- Four M8 bolts join a drone's tailplane to its two fins. One of these parts sits on each bolt and keeps the two structures apart.
- One end bears on an aluminium fitting inside the fin, the other on the tailplane's 8 mm aluminium end rib. The two faces are parallel and 20.5 mm apart.
- On the way it passes through a 17 mm hole in the fin's 0.6 mm skin, which must not be loaded.
- Bolt tension: about 10 kN. The tailplane adds 0.16 kN across each bolt on landing.
- Outdoors. 120 a year.

The bolt's tension is the real load here; the tailplane's weight is small beside it. The part must therefore be a stiff, square-ended column that touches nothing but its two end faces.

An outside diameter of 16 mm leaves 0.5 mm all round in the skin's hole. The bore is 8.2 mm, close to the bolt, so the spacer stays centred and does not drift against the skin.

Edges are broken by 0.4 mm inside and out, which leaves end faces from 9.0 to 15.2 mm: 118 mm². At 10 kN they bear 85 MPa, well under the yield of 6061. Aluminium against aluminium also avoids corrosion between them.

Turned from bar and parted off at 20.5 mm, it needs no second process.

The part in CadQuery (millimetres):

```python
"""Tail spacer."""

import cadquery as cq

CLOSE = {4: 4.1, 6: 6.1, 8: 8.2, 10: 10.2, 12: 12.2}  # holes for bolts that locate
END_RIB_T = 8
BOOM_X = 720
FITTING = (194, 35, 20)
TAIL_END_X = 678

TAIL_SPACER = BOOM_X - FITTING[1] / 2 - TAIL_END_X - END_RIB_T / 2
d = 16
bore = CLOSE[8]
long = TAIL_SPACER
edge = 0.4

result = (
    cq.Workplane("XY")
    .circle(d / 2)
    .circle(bore / 2)
    .extrude(long)
    .faces("<Z or >Z")
    .edges()
    .chamfer(edge)
)
```
